- Guards a Ø6 mm cable against kinking where it leaves a plug's metal housing. The cable may be bent to a 35 mm radius in any direction.
- Datum: the housing's rear face, x = 0, positive along the cable.
- The housing's two halves close round it: a groove Ø9.8 mm from x −3.45 to −1.55, and a Ø7.9 mm opening from there to the rear face.
- A pull grip of hard TPU slides 2 mm past it. Its legs are at least 14.2 mm apart, and they join 36 mm behind the face. At rest they stand beside the cable only up to x 9; from x 14 on they run above it, their underside 4.45 mm over its axis, and are 2 mm wide and 1.6 mm thick.
- The cable's pull is taken elsewhere, ahead of the groove.
- Touched by hands, indoors, 0 to 70 °C.
- Yearly need: 200,000.

A boot must be stiffer than the cable at the housing and give way gradually behind it. Soft TPE moulded straight onto the jacket does this without glue or a separate fitting step.

A flange Ø9.6 and 1.8 thick sits in the housing's groove, joined by a neck of Ø7.9 that fills the opening. The body starts 0.1 behind the face and ends at x 25.5, well short of where the grip's legs join. It tapers from Ø11 to Ø9, leaving at least 1.6 to each leg. Bent sideways to 35 mm, it passes under a leg and brushes it by less than 0.2, which the soft boot takes. Bent up and to a side at once, it runs into the leg: the boot's end moves out by 8.8, and the leg's lower inner edge lies only 8.4 from the cable's axis. No boot avoids this, as the bare cable meets the leg too, so the grip must give way. At x 23 the leg is lifted by about 5. With a modulus of about 250 MPa that takes 3 × 250 × 0.68 × 5 / 9³ = 3.5 N a leg, even if it is reckoned as clamped at x 14, so the hand that bends the cable lifts the grip as well. Left so for long, the grip keeps some of the bend.

Grooves 1 wide make it flexible. Three pairs at the sides, 5 apart, alternate with three pairs above and below, shifted by 2.5, so it bends in both planes. A wall of 0.8 stays on the jacket under every groove, and webs 3.4 wide join the segments. All grooves draw with the two mould halves. The rear edge is rounded by 1.

The model, in CadQuery:

```python
"""Boot. x runs along the cable's axis from the plug's tip; the housing's rear face, the brief's x = 0, is at x = LENGTH. z is up."""

import cadquery as cq

LENGTH = 71.5
PLAY = 0.05
CABLE_D = 6
FLANGE_X, FLANGE_D, NECK_D = (68.1, 69.9), 9.6, 7.9
BOOT_END, BOOT_D, BOOT_CORE, BOOT_EDGE = 97, (11, 9), 7.6, 1
GROOVE_X, GROOVE_PITCH, GROOVES, GROOVE_W, GROOVE_WEB = 77.5, 5, 3, 1, 3.4
SIDES = (1, -1)

start, bore = LENGTH + 2 * PLAY, CABLE_D / 2
stations = [GROOVE_X + k * GROOVE_PITCH for k in range(GROOVES)]
reach = BOOT_D[0] / 2

boot = (
    cq.Workplane("XY")
    .polyline([
        (FLANGE_X[0], bore), (BOOT_END, bore), (BOOT_END, BOOT_D[1] / 2), (start, BOOT_D[0] / 2), (start, NECK_D / 2),
        (FLANGE_X[1], NECK_D / 2), (FLANGE_X[1], FLANGE_D / 2), (FLANGE_X[0], FLANGE_D / 2),
    ])
    .close()
    .revolve(360, (0, 0, 0), (1, 0, 0))
    .faces(">X").edges(cq.selectors.RadiusNthSelector(-1))
    .fillet(BOOT_EDGE)
)

core = cq.Workplane("YZ").circle(BOOT_CORE / 2).extrude(BOOT_END, both=True)
for plane, shift in (("XY", 0), ("XZ", GROOVE_PITCH / 2)):  # staggered: at the sides, then above and below
    grooves = (
        cq.Workplane(plane)
        .pushPoints([(x + shift, s * (GROOVE_WEB + reach) / 2) for x in stations for s in SIDES])
        .slot2D(reach, GROOVE_W, 90)
        .extrude(reach, both=True)
        .cut(core)
    )
    boot = boot.cut(grooves)

result = boot
```
